This plate carries the left ends of a toy clockwork's shafts. Take the crankshaft's axis as datum, with rearward and upward positive, in mm. The crankshaft is 1.5 in diameter. The winding arbor's 1.8 journal is at (3.3, 9.3), a 2.2 shoulder shaft at (0, 20.2), and 1.2 pivots at (-5.4, 2.5) and (-7.9, 8.7). A leg's guide stud, with a 1.5 tail, is fixed at (0, 27.5). Three spacers from the opposite plate end in tangs 2 wide and 0.4 thick, at the edges (0, 31), (-11.5, -0.8) and (11.3, -0.1). The torso's back, 0.2 sheet, lies 13.3 behind the datum and has slots at heights 5 and 23. Wheels and cranks leave 0.6 of room between them. Gear teeth push with 3 N; an overwound spring pulls the rear spacer with 23 N, shared by two plates. Oil must reach the works. 50,000 a year.

Accurate centres matter more than strength here: 3 N on a 1.5 mm shaft in 0.4 mm sheet is 5 MPa. I choose 0.4 mm DC01, zinc-plated, which leaves 0.2 mm of the room for end play.

The plate is pierced and blanked, and all shaft holes are punched at one station, so their spacing is that of the tool. The holes are the bearings, with 0.05 to 0.1 mm of play: 1.6 for the crankshaft, 1.9 for the arbor, 2.25 for the shoulder shaft and 1.3 for the two pivots.

Three notches in the edge, 2.1 mm wide, take the spacers' tangs, which are bent over outside. Two tangs of the plate's own, 2 mm wide, pass through the torso's back and are laid over it, so the motor needs no bracket. Four round windows, 4.5 to 8 mm across, let an oiler in between the shafts.

The model, in build123d:

```python
"""Motor plate. x is rearward, y up and z to the left, from midway between the two plates; the crankshaft's axis is at (0, 21)."""

from math import atan2, cos, degrees, radians, sin, sqrt, tan
from build123d import *

TIN = 0.2
TAB_W, TAB_LAP, TAB_R = 2.0, 1.5, 0.15
PIN_HOLE = 1.6
FLOAT = 0.1  # play of the arbor's journal in its hole
BACK_Y = 13.5
MODULE = 0.3
MAIN_TEETH = 56
CRANK_TEETH = 10
SECOND_TEETH = 32
ESCAPE_TEETH = 8
IDLER_TEETH = 20
MESH_IN = 0.06  # arbor and crankshaft stand closer by about the play of their pivots
MOTOR_IN = 4.5
PLATE_T = 0.4
MOTOR_TOP, MOTOR_LOW, MOTOR_FRONT, MOTOR_BACK = 52.0, 17.5, -11.5, BACK_Y - TIN
MOTOR_BACK_Z, MOTOR_FRONT_Z, MOTOR_TOP_HALF = (23.2, 46.0), 31.0, 3.6  # where the plates' straight edges end
MOTOR_WINDOWS = [((6.4, 23.0), 6.5), ((9.2, 31.0), 4.5), ((7.2, 39.5), 8.0), ((-3.2, 35.0), 6.0)]  # to oil through: place, diameter
FRONT_SPACER_Z, TOP_SPACER_W = 20.2, 5.0
CRANK = (0, 21.0)
ARBOR_Y = 3.3
ARBOR = (ARBOR_Y, CRANK[1] + sqrt((MODULE * (MAIN_TEETH + CRANK_TEETH) / 2 - MESH_IN) ** 2 - ARBOR_Y**2))
SHOULDER = (0, ARBOR[1] + sqrt((MODULE * (MAIN_TEETH + IDLER_TEETH) / 2) ** 2 - ARBOR_Y**2))
GUIDE = (0, 48.5)
ESCAPE_WAY, PALLET_WAY, PALLET_GAP = 155, 112, 6.6
CORE_D = 4.2
JOURNAL_D = 1.8
SPRING_T = 0.15
SPRING_BEND = 0.6
SPRING_FIRST = 2.45
SPRING_STEP = 0.13
SPRING_HALVES = 46
ANCHOR_Z, SPACER_W = 19.2, 3.4
PIVOT_HOLE = 1.3
TANG_Z = (26.0, 44.0)
SHAFT_HOLE = 2.25


def polar(r, angle, about=(0, 0)):
    return (about[0] + r * cos(radians(angle)), about[1] + r * sin(radians(angle)))


def bearing_of(a, b):
    return degrees(atan2(b[1] - a[1], b[0] - a[0]))


ESCAPE = polar(MODULE * (SECOND_TEETH + ESCAPE_TEETH) / 2, ESCAPE_WAY, CRANK)  # no closer: the main wheel pushes the crankshaft this way
PALLET = polar(PALLET_GAP, PALLET_WAY, ESCAPE)


def band(points, t, r):
    """Section of a sheet t thick whose middle runs through points; r is the inside radius of its folds."""
    points = [Vector(*p) for p in points]
    ways = [(b - a).normalized() for a, b in zip(points, points[1:])]
    left = [Vector(-w.Y, w.X) for w in ways]
    with BuildSketch() as section:
        with BuildLine():
            for off in (t / 2, -t / 2):
                last = points[0] + left[0] * off
                for k, corner in enumerate(points[1:-1]):
                    turn = atan2(ways[k].cross(ways[k + 1]).Z, ways[k].dot(ways[k + 1]))
                    back = (r + t / 2) * tan(abs(turn) / 2)
                    start, end = corner - ways[k] * back + left[k] * off, corner + ways[k + 1] * back + left[k + 1] * off
                    if (start - last).length > 1e-6:
                        Line(last, start)
                    TangentArc(start, end, tangent=ways[k])
                    last = end
                Line(last, points[-1] + left[-1] * off)
            for k in (0, -1):
                Line(points[k] + left[k] * (t / 2), points[k] - left[k] * (t / 2))
        make_face()
    return section.sketch


def straightened(points, t, r):
    """The same run with its last fold still open, as a tab leaves the die."""
    a, b, c = (Vector(*p) for p in points[-3:])
    turn, mid = radians((b - a).get_angle(c - b)), r + t / 2
    end = b + (b - a).normalized() * ((c - b).length - 2 * mid * tan(turn / 2) + mid * turn)
    return [*points[:-2], (end.X, end.Y)]


def leaf(at, along, toward, width, points, t=TIN, r=TAB_R, closed=True):
    """A flange or tab that grows from at; points are (along, toward) on the middle of the sheet."""
    plane = Plane(origin=at, x_dir=along, z_dir=Vector(along).cross(Vector(toward)))
    with BuildPart() as tab:
        extrude(plane * band(points if closed else straightened(points, t, r), t, r), amount=width / 2, both=True)
    return tab.part


def hook(through, lap=TAB_LAP, t=TIN):
    """Run of a tab that passes through so much sheet and is laid flat behind it."""
    return [(0, 0), (through + t / 2, 0), (through + t / 2, lap)]


COILS = [(CORE_D + SPRING_T) / 2 + 0.02, *(SPRING_FIRST + k * SPRING_STEP for k in range(SPRING_HALVES - 1))]  # half coils; the first hugs the core
ANCHOR_Y = ARBOR_Y + COILS[0] + 2 * (sum(COILS[1::2]) - sum(COILS[::2])) - SPRING_BEND - SPRING_T / 2
ANCHOR_EDGE = ANCHOR_Y + PLATE_T / 2
SPACERS = [  # where each one from the opposite plate meets this plate's edge, which way is out, its width
    ((0, MOTOR_TOP), (0, 1), TOP_SPACER_W),
    ((MOTOR_FRONT, FRONT_SPACER_Z), (-1, 0), SPACER_W),
    ((ANCHOR_EDGE, ANCHOR_Z + SPACER_W / 2), (1, 0), SPACER_W),
]
TANG_R = 0.2


def motor_outline(margin):
    """margin: how far the plate reaches past the spacers' outer faces."""
    top, front, anchor = MOTOR_TOP + margin, MOTOR_FRONT - margin, ANCHOR_EDGE + margin
    corners = [(front, MOTOR_LOW), (anchor, MOTOR_LOW), (anchor, MOTOR_BACK_Z[0]), *((MOTOR_BACK, z) for z in MOTOR_BACK_Z), (MOTOR_TOP_HALF, top), (-MOTOR_TOP_HALF, top), (front, MOTOR_FRONT_Z)]
    with BuildSketch() as plate:
        Polygon(*corners, align=None)
        fillet(plate.vertices(), 0.5)
        for at, d in [(CRANK, PIN_HOLE), (GUIDE, PIN_HOLE), (SHOULDER, SHAFT_HOLE), (ESCAPE, PIVOT_HOLE), (PALLET, PIVOT_HOLE), *MOTOR_WINDOWS]:
            with Locations(at):
                Circle(d / 2, mode=Mode.SUBTRACT)
    return plate.sketch


def back_tangs(z, way, closed):
    for height in TANG_Z:
        add(leaf((MOTOR_BACK, height, z), (1, 0, 0), (0, 0, way), TAB_W, hook(TIN, 2, PLATE_T), PLATE_T, TANG_R, closed))


closed = True

with BuildPart() as plate:
    with BuildSketch(Plane.XY.offset(MOTOR_IN)):
        add(motor_outline(0))
        with Locations(ARBOR):
            Circle((JOURNAL_D + FLOAT) / 2, mode=Mode.SUBTRACT)
        for at, out, _ in SPACERS:  # notches for the spacers' tangs
            with Locations(Pos(*at) * Rot(Z=bearing_of((0, 0), out))):
                Rectangle(2 * (PLATE_T + TANG_R), TAB_W + 0.1, mode=Mode.SUBTRACT)
    extrude(amount=PLATE_T)
    back_tangs(MOTOR_IN + PLATE_T / 2, 1, closed)

result = plate.part
```
